Inside two links of a robot arm, a motor bracket slides between the walls to tension a belt, and is then clamped by screws from outside. I need the piece that those screws pull against: one for each side of both brackets, or 200 a year.

The datum is the inner face of the bracket's leg, at the first screw. Two M3 screws come through it 34 mm apart and project 4.1 to 4.2 mm; they must not stick out beyond your piece. Each passes a slot in the leg 3.4 wide and 5.4 long, lying along the line of the screws. The leg's lower edge is 4.5 mm from that line, and its ends are 4.5 mm beyond the screws. There are 7 mm free behind the leg in the narrower link, up to a cable tie.

Each screw is tightened to 1.7 N m, about 2,800 N. The fitter holds the piece by hand through the open back.

One bar with both threads replaces two loose nuts. It cannot spin as the screws are tightened, and it is easier to hold in a narrow space.

It is laser-cut from 4.76 mm stainless steel 304 and tapped M3 right through at 34 mm centres. The thickness covers the screws' 4.2 mm, so their tips stay inside. Over 4.1 mm of engagement, 2,800 N shears the bar's thread at about 2,800/(π × 3 × 4.1) = 72 MPa, which this steel bears and softer stock would bear less well over many adjustments.

The bar is 8 mm wide, so it rests on 2.3 mm of leg on each side of the 3.4 mm slot and stays 0.5 mm inside the leg's lower edge. Its ends are round about the screws, for a length of 42 mm, and have no corners to snag a lead.

CAD program (CadQuery, mm):

```python
"""Nut bar. Behind a bracket's slotted leg. The side screws draw it tight from outside, once the belt is tensioned."""

import cadquery as cq

UPPER_ROOT_SIDES = (77, 23, 57)
NUT_BAR = (8, 4.76)

NUT_HOLES = [(0, 0), (0, UPPER_ROOT_SIDES[2] - UPPER_ROOT_SIDES[1])]


def nut_bar_outline():
    return (
        cq.Workplane("XY")
        .center(0, NUT_HOLES[1][1] / 2)
        .slot2D(NUT_HOLES[1][1] + NUT_BAR[0], NUT_BAR[0], 90)
    )


bar = (
    nut_bar_outline()
    .extrude(NUT_BAR[1])
    .faces(">Z")
    .workplane(origin=(0, 0, 0))
    .pushPoints(NUT_HOLES)
    .hole(3)
)

result = bar
```
